- Closes the left thigh cuff of a walking exoskeleton across the front of the leg.
- Datum: limb axis at the cuff's mid-height. The cuff's outer radius is 82 mm and its height 58.
- Anchor: a block at the back, 58 wide, with a tunnel 46 high and 4.5 deep. A tab sewn to the strap's end, about 28 long, stays on the inner side of the block.
- On the outer side the cuff is screwed to the leg link through a frame 26 wide, centred 33 mm ahead of the limb axis and reaching 26 mm above and below mid-height. It stands 3 mm out from the cuff, in the 3.5 mm gap to the link.
- In front the strap meets a hook-faced tape, 38 wide, at the cuff's mid-height. The tape's face is 91.5 mm ahead of the limb axis.
- Pull: up to 215 N. Must be opened with one hand.
- Above the cuff the way is free.
- 30 a year.

The cuff's own fixing blocks the straight way round the leg, so the strap must go over it. On the link's side it climbs until its middle is 56 mm above the cuff's. Its lower edge is then 34 mm up, and while slack it clears the frame by about 5 mm at the tightest corner. Pulled tight, the soft webbing straightens and can sink onto the frame. It can't slip over, as the frame leaves only 0.5 mm to the link. In front it comes down again to meet the hooks. The climb is cut into the flat shape, so the webbing lies without a twist.

The strap is 44 mm wide, 2 mm less than the tunnel, and 2 mm thick, so it passes the link's inner face with 1.5 mm to spare. Where it climbs, the 44 mm are measured upright, and square to its edges the webbing is only about 27 mm wide. The pull of 215 N gives 4.0 MPa there, still little for webbing.

Its length runs from the tab round the back, along the outer side and across the front, then 60° on round the inner front corner. The hand peels it off the hooks from that end. The fixed end is rounded to 17 mm, so it has no corner to lift.

CAD program (CadQuery, mm):

```python
"""Left thigh strap, about the limb's axis at the cuff's mid-height. X points forward, Y to the inner side and Z down the leg.

strap() draws the right-hand one, with Z up; the mirror at the end makes it the left.
"""

from math import cos, degrees, pi, radians, sin
import cadquery as cq


def polar(radius, angle):
    return radius * cos(radians(angle)), radius * sin(radians(angle))


CUFFS = {"thigh": (75, 33, 51, 184), "calf": (62, 28, 36, -175)}
CUFF_T = 7
CUFF_BLOCK_W = 58
STRAP_W = 44
STRAP_T = 2
STRAP_RISE = 56
STRAP_TAB = 26
STRAP_FRONT = 70
STRAP_LAP = 60


def band_section(start, heading, moves, thickness):
    """The section of a bent strip. Its right face follows moves: a length, or (inner radius, angle to the left)."""
    left = lambda angle: cq.Vector(*polar(1, angle + 90))
    at, back = cq.Vector(*start), []
    section = cq.Workplane("XY").moveTo(at.x, at.y)
    for move in moves:
        inner_start = at + left(heading) * thickness
        if isinstance(move, tuple):
            radius, angle = move
            reach = radius + thickness
            centre = at + left(heading) * reach
            middle = left(heading + angle / 2)
            heading += angle
            at = centre - left(heading) * reach
            section = section.threePointArc(centre - middle * reach, at)
            back.append((centre - middle * radius, inner_start))
        else:
            at = at + cq.Vector(*polar(move, heading))
            section = section.lineTo(at.x, at.y)
            back.append((None, inner_start))
    end = at + left(heading) * thickness
    section = section.lineTo(end.x, end.y)
    for middle, end in reversed(back):
        section = section.threePointArc(middle, end) if middle else section.lineTo(end.x, end.y)
    return section.close()


def webbing(path, width, height):
    """A strip that stands on edge along a path; height(x, y) gives the height of its middle."""
    (x, y), heading, moves, thickness = path
    stations = [cq.Location((x, y, 0), (0, 0, 1), heading)]
    for move in moves:
        if isinstance(move, tuple):
            count, reach = round(move[1] / 10), move[0] + thickness
            step = cq.Location((0, reach, 0), (0, 0, 1), move[1] / count) * cq.Location((0, -reach, 0))
        else:
            count = round(move / 12)
            step = cq.Location((move / count, 0, 0))
        for _ in range(count):
            stations.append(stations[-1] * step)
    stations = [stations[0] * cq.Location((-12, 0, 0)), *stations, stations[-1] * cq.Location((12, 0, 0))]
    half = width / 2
    corners = [(0, -2, -half), (0, thickness + 2, -half), (0, thickness + 2, half), (0, -2, half)]
    section = cq.Wire.makePolygon([cq.Vector(*corner) for corner in corners], close=True)
    sections = []
    for at in stations:
        x, y, _ = at.toTuple()[0]
        sections.append(section.moved(cq.Location((0, 0, height(x, y))) * at))
    band = band_section(*path).extrude(100, both=True)
    return cq.Workplane(obj=cq.Solid.makeLoft(sections)).intersect(band)


def ease(x, start, end):
    """Rises smoothly from 0 at the start to 1 at the end."""
    return (1 - cos(pi * min(max((x - start) / (end - start), 0), 1))) / 2


def strap_corner(limb):
    return CUFFS[limb][0] + (CUFF_T - STRAP_FRONT) / 2


def tab_angle(limb):
    return degrees((CUFF_BLOCK_W / 2 + STRAP_TAB) / (CUFFS[limb][0] + CUFF_T))


def strap_path(limb):
    """From the tab, through the block, along the outer arm and round the front of the limb, where it lies on the hook tape and peels off it."""
    radius, behind, _, _ = CUFFS[limb]
    outer, tab, corner = radius + CUFF_T, tab_angle(limb), strap_corner(limb)
    return polar(outer + STRAP_T, 180 - tab), 270 - tab, [(outer, 90 + tab), behind + 15, (corner, 90), STRAP_FRONT, (corner, STRAP_LAP)], STRAP_T


def round_tip(limb):
    start, heading, _, _ = strap_path(limb)
    plane = cq.Plane(origin=(*start, 0), xDir=(*polar(1, heading + 2), 0), normal=(*polar(1, heading - 88), 0))
    half, r = STRAP_W / 2 + 0.1, 17
    return (
        cq.Workplane(plane)
        .moveTo(-2, -STRAP_W)
        .lineTo(18, -STRAP_W)
        .lineTo(18, -half)
        .lineTo(0.5 + r, -half)
        .tangentArcPoint((0.5, r - half), relative=False)
        .lineTo(0.5, half - r)
        .tangentArcPoint((0.5 + r, half), relative=False)
        .lineTo(18, half)
        .lineTo(18, STRAP_W)
        .lineTo(-2, STRAP_W)
        .close()
    )


def strap(limb):
    radius, behind, _, _ = CUFFS[limb]
    # On the link's side it climbs over the cuff's seat, and comes down again in front
    part = webbing(strap_path(limb), STRAP_W, lambda x, y: STRAP_RISE * (y < 0) * ease(x, behind - 72, behind - 4) * ease(x + y + radius, behind + 2 * radius - STRAP_FRONT / 2, behind))
    return part.cut(round_tip(limb).extrude(8, both=True))


result = strap("thigh").mirror("XY")
```
